- Holds a 6002 ball bearing (15 × 32 × 9 mm) at either end of an upright roller.
- Three rollers stand between two plates. Each plate has a round seat for the housing, 54.06 mm across and 1.5 mm deep, with a 28 mm hole through it.
- Lower plate: the housing stands on top, and three M5 screws come from below on a 43 mm circle. The roller's body begins 15.5 mm above the seat's floor.
- Upper plate: the housing also stands on top, and three M5 screws go down into threads in the plate, on the same circle.
- The upper bearing needs 1 mm of free movement each way along the shaft.
- Radial load: about 450 N.
- 1,500 a year.

One housing can serve both plates if it has both kinds of hole. Six holes alternate on the 43 mm circle: three tapped M5 for screws from below, and three of 5.5 mm for screws from above. One part at 1,500 a year is then a single turning set-up.

The 54 mm rim centres it in the plate's seat. The 32 mm bore is 11 mm deep for a 9 mm bearing, which gives the upper one its 1 mm each way. A 3 mm lip with a 28 mm hole keeps the bearing in and lets the shaft through. The height is 14 mm, 1.5 mm short of the roller.

The clearance holes leave 2.75 mm of wall on both sides. The bearing presses with 450 / (32 × 9) = 1.6 N/mm², so aluminium is strong enough.

The model, in CadQuery:

```python
"""Bearing housing."""

import cadquery as cq

CLEAR = {3: 3.4, 4: 4.5, 5: 5.5, 6: 6.6, 8: 9, 10: 11, 12: 12.5}
LEAD = 0.5  # lead-in chamfer of shafts and bores
FLOAT = 1
ROLLER_BEARING, HOUSING, HOUSING_PCD = (15, 32, 9), (54, 14), 43  # 6002

depth = ROLLER_BEARING[2] + 2 * FLOAT
housing = (
    cq.Workplane("XY")
    .circle(HOUSING[0] / 2)
    .extrude(HOUSING[1])
    .faces("<Z")
    .workplane()
    .hole(ROLLER_BEARING[1], depth)
    .faces("<Z or >Z")
    .edges()
    .chamfer(LEAD)
    .faces(">Z")
    .workplane()
    .hole(28)
)
housing = (
    housing.cut(
        cq.Workplane("XY")
        .polarArray(HOUSING_PCD / 2, 0, 360, 3)
        .circle(5 / 2)
        .extrude(HOUSING[1])  # tapped, for screws from below on the lower plate
    )
    .cut(
        cq.Workplane("XY")
        .polarArray(HOUSING_PCD / 2, 60, 360, 3)
        .circle(CLEAR[5] / 2)
        .extrude(HOUSING[1])  # clearance, for screws from above on the upper plate
    )
)

result = housing
```
